Parts the first chamber of a diesel's exhaust silencer from the second.

- Shell: a steel cylinder of 197 bore, to which the baffle is welded. Datum is its axis.
- One gas tube of 63.5 outside diameter passes through, centred at (-45, -15). It is welded to another wall 300 further on, and grows lengthwise as it heats.
- On the second chamber's side a perforated sleeve, 171 bore and 173 outside, is welded to the baffle on the shell's axis.
- Exhaust gas at up to about 550 °C; pressure difference at most 10 kPa.
- It can't be reached once the silencer is closed.
- Quantity: 300 a year.

The baffle is a wall with one way through. At 10 kPa the gas pushes on it with 0.01 x π/4 x 197² = 305 N, spread over a disc that is welded all round, so 2 mm of S235 is plenty. The same steel as the shell welds easily and grows with it. Paint wouldn't last in the gas, so it stays bare.

It is laser cut as a plain disc, with no flange to form. It measures 196.5, which is 0.5 under the bore. At the full 197 it would have no play, and would jam on its way down the shell as soon as either was a little off size or out of round. The weld closes the 0.25 that this leaves all round.

The hole is 63.7, only 0.2 over the tube. I don't weld the tube here. It is fixed at its other wall, and a slip fit lets it grow without bending the disc; the little gas that leaks past does no harm.

The hole's far edge lies 79 from the axis. The sleeve's bore has a radius of 85.5, so 6 of flat metal remain between the hole and the sleeve's weld.

The part in CadQuery (millimetres):

```python
"""First baffle."""

import cadquery as cq

SHEET = 2
PIPE_T = 1.5
SILENCER_D = 200
SILENCER_TUBES = ((-45, -15), (45, -15))
TAIL_D = 63.5  # outside diameter of the silencer's gas tubes, and of the tail pipe by which the gas leaves: it keeps the back pressure under 10 kPa

SILENCER_BORE = SILENCER_D - 2 * PIPE_T
tubes = 1

result = (
    cq.Workplane("XZ")
    .circle((SILENCER_BORE - 0.5) / 2)  # with play to slide down the shell
    .pushPoints(SILENCER_TUBES[:tubes])
    .circle((TAIL_D + 0.2) / 2)
    .extrude(SHEET / 2, both=True)
)
```
